A welding robot's foot needs a base between it and the table, and one person should be able to place that base, so it may weigh 8 kg at most. The table has four M16 threads on a 220 mm square, inside a free place 350 mm square. Seen from the centre, with 0° along one side of that square, the round foot (217 mm across, with a flat pad at −105° whose two corners reach 120 mm from the centre) is held by six M10 × 35 screws on a 190 mm circle, at −15° and every 60° on; 20 mm of each lies in the foot. Two 8 × 20 dowels at 15° and 195° on the same circle locate it and stand 8 mm proud. The robot tips the joint with up to 430 N m in any direction and twists it with 400 N m. Spatter and splashes reach it; 300 are needed a year.

The foot's screws reach 15 mm into the plate, and that sets its thickness. An M10 thread 18 mm deep, with its drilled run-out and point, ends 23.3 mm down. At 25 mm these holes stay blind, and the underside lies flat on the table.

Aluminium 6061-T6 at 300 × 300 × 25 weighs 6.1 kg; steel of that size would weigh 17.7. Tooling plate comes at the right thickness, so only edges and holes are milled, and black paint protects it. The underside, a 30 mm spot round each M16 hole for its washer, the foot's seat, the threads and the dowel holes are masked: paint would creep under the screws' pull and spoil the dowels' fit.

The most loaded M10 carries 2 × 430 / (6 × 0.095) = 1.5 kN, which 15 mm of thread in aluminium holds easily. The M16 bolts pass through 17.5 mm holes, outside the foot, so the plate can be bolted down first. The dowel holes are reamed 0.02 mm under size and 13 mm deep: the dowels press in 12 mm and stay when the foot is lifted.

The part in CadQuery (millimetres):

```python
"""Base plate."""

import math
import cadquery as cq

EDGE = 0.3  # broken edge
PITCH = {2: 0.4, 2.5: 0.45, 3: 0.5, 4: 0.7, 5: 0.8, 6: 1, 8: 1.25, 10: 1.5, 16: 2}
CLEARANCE = {2: 2.4, 2.5: 2.9, 3: 3.4, 4: 4.5, 5: 5.5, 6: 6.6, 8: 9, 10: 11, 16: 17.5}
DRILL_POINT = 140
DOWEL_GRIP = 0.02
PLATE, PLATE_THICK, PLATE_BOLTS = 300, 25, 220
FOOT_ANGLE = -15
FOOT_BOLT_R = 95
FOOT_BOLTS = 6
FOOT_THREAD = 18
FOOT_DOWEL, FOOT_DOWEL_SEAT, FOOT_DOWEL_ANGLES = (8, 20), 12, (30, 210)


def polar(r, angle):
    return r * math.cos(math.radians(angle)), r * math.sin(math.radians(angle))


def revolved(points):
    """A half section of (r, z) corners, revolved about z."""
    return cq.Workplane("XZ").polyline(points).close().revolve(360, (0, 0), (0, 1)).val()


def tap_drill(d):
    return round(d - PITCH[d] + 0.01, 1)


def drilled_depth(d, depth):
    return depth + 2.5 * PITCH[d]


def point_length(d):
    return d / 2 / math.tan(math.radians(DRILL_POINT / 2))


def tapped_hole(d, depth):
    """A blind thread, down from z = 0, with the tap drill's hole beyond it."""
    core, bottom = tap_drill(d) / 2, -drilled_depth(d, depth)
    return revolved([(0, 0), (d / 2, 0), (d / 2, -depth), (core, -depth), (core, bottom), (0, bottom - point_length(2 * core))])


def dowel_hole(d, depth, lead_in=EDGE):
    """A blind reamed hole, down from z = 0, with room under the dowel."""
    return revolved([(0, 0), (d / 2 + lead_in, 0), (d / 2, -lead_in), (d / 2, -depth - 1), (0, -depth - 1 - point_length(d))])


def foot_dowels():
    return [polar(FOOT_BOLT_R, FOOT_ANGLE + angle) for angle in FOOT_DOWEL_ANGLES]


def make_base_plate():
    thread = tapped_hole(10, FOOT_THREAD)
    dowel = dowel_hole(FOOT_DOWEL[0] - DOWEL_GRIP, FOOT_DOWEL_SEAT)
    return (
        cq.Workplane("XY")
        .box(PLATE, PLATE, PLATE_THICK, centered=(True, True, False))
        .faces(">Z")
        .workplane()
        .rarray(PLATE_BOLTS, PLATE_BOLTS, 2, 2)
        .hole(CLEARANCE[16])
        .polarArray(FOOT_BOLT_R, FOOT_ANGLE, 360, FOOT_BOLTS)
        .cutEach(lambda loc: thread.moved(loc), True)
        .pushPoints(foot_dowels())
        .cutEach(lambda loc: dowel.moved(loc), True)
    )


result = make_base_plate()
```
